Turn a small gear motor's endless rotation into a swing: this part sits on the motor's shaft and drives a link.

Heights count from the motor's face. The shaft is 3 mm with a flat that leaves 2.5 mm, and ends 10 mm up. The bracket and its screw heads fill the first 2.3 mm. The link's underside runs at 11.2 mm; it is nylon (PA6), 2.9 mm thick, 53 mm between centres, and has a 4.8 mm eye. Its far end moves a 21 mm lever whose pivot is 62.3 mm from the shaft. That lever must swing at least 15° each way, and less than 20°, where the head would near its housing.

Speed is up to 30 rpm. The link carries up to 18 N when the lever's overload device slips. Nobody will oil it. 12,000 are needed a year.

The swing fixes the throw. With these centres, 5.8 mm gives 16.7° one way and 17.2° the other, inside the 15 to 20° window.

Acetal runs dry against the link, and moulding makes hub, arm and peg in one piece. The peg is 4.6 mm across, 0.2 mm less than the eye, and 3.2 mm high. A washer on top therefore leaves the link 0.3 mm of play. A 1.75 mm hole takes a thread-forming screw for that washer.

The hub hangs 5.8 mm below the arm and clears the screw heads by 0.6 mm. Its D bore is 2.94 mm, a light press on the shaft, and blind: the part stands on the shaft's end, which sets its height. The bore takes in 7.1 mm of shaft and grips 6.7 mm of it, past the lead-in. At 18 N the torque is at most 18 × 5.8 = 104 N mm, about 40 MPa at the flat's edge, within what acetal bears. The arm is 2.5 mm thick, with 1.2 mm left over the bore.

CAD program (CadQuery, mm):

```python
"""Crank. z = 0 is the arm's underside, 8.7 mm above the motor's face; LEVER_Z and SWEEP_FACE_Z are the heights of these two in the whole machine."""

from math import acos, cos, degrees, radians, sin, sqrt, tan
import cadquery as cq

DRAFT = 1
FINE = 0.6
SMALL_PILOT = 1.75
CRANK_R = 5.8
SWEEP_FACE_Z, LEVER_Z, ARM_T, PEG_D, PEG_H, EYE_R = 262.5, 271.2, 2.5, 4.6, 3.2, 4.3
CRANK_HUB, SWEEP_SHAFT_L = 5.8, 10
DOWN = (0, 0, -1)


def lean(depth, draft=FINE):
    return depth * tan(radians(draft))


def polar(r, angle, centre=(0, 0)):
    return centre[0] + r * cos(radians(angle)), centre[1] + r * sin(radians(angle))


def peg(at, way, d, length, draft):
    """A boss, pin or hole of diameter d at its root."""
    return cq.Workplane(obj=cq.Solid.makeCone(d / 2, d / 2 - lean(length, draft), length, at, way))


def pilot(at, way, d, depth, draft=FINE):
    """A screw's or pin's hole with its lead-in."""
    return peg(at, way, d, depth, draft).union(
        cq.Workplane(obj=cq.Solid.makeCone(d / 2 + 0.4, d / 2 - 0.1, 0.5, at, way))
    )


def arm(length, hub_r):
    """A flat arm with a hollow peg for the link; z = 0 is its underside."""
    eye_r = EYE_R - 0.6
    eye = (length, 0)
    spread = degrees(acos((hub_r - eye_r) / length))
    stud = (
        cq.Workplane("XY", origin=(length, 0, ARM_T))
        .circle(PEG_D / 2)
        .extrude(PEG_H)
        .faces(">Z")
        .edges()
        .chamfer(0.3)
    )
    return (
        cq.Workplane("XY")
        .moveTo(*polar(hub_r, spread))
        .threePointArc((-hub_r, 0), polar(hub_r, -spread))
        .lineTo(*polar(eye_r, -spread, eye))
        .threePointArc((length + eye_r, 0), polar(eye_r, spread, eye))
        .close()
        .extrude(ARM_T)
        .union(stud)
        .cut(pilot((length, 0, ARM_T + PEG_H), DOWN, SMALL_PILOT, ARM_T + PEG_H))
    )


# blind D bore: the crank stands on the shaft's end, and the link keeps it there
bore_r, flat_y = 2.94 / 2, 1
flat_x = sqrt(bore_r**2 - flat_y**2)
bore = (
    cq.Workplane("XY", origin=(0, 0, -CRANK_HUB))
    .moveTo(-flat_x, flat_y)
    .threePointArc((0, -bore_r), (flat_x, flat_y))
    .close()
    .extrude(SWEEP_FACE_Z + SWEEP_SHAFT_L - LEVER_Z + CRANK_HUB)
)
lead_in = cq.Workplane(obj=cq.Solid.makeCone(1.9, 0.9, 1, (0, 0, -CRANK_HUB), (0, 0, 1)))

crank = (
    arm(CRANK_R, 3.9)
    .union(peg((0, 0, 0), DOWN, 7, CRANK_HUB, DRAFT))
    .cut(bore)
    .cut(lead_in)
)

result = crank
```
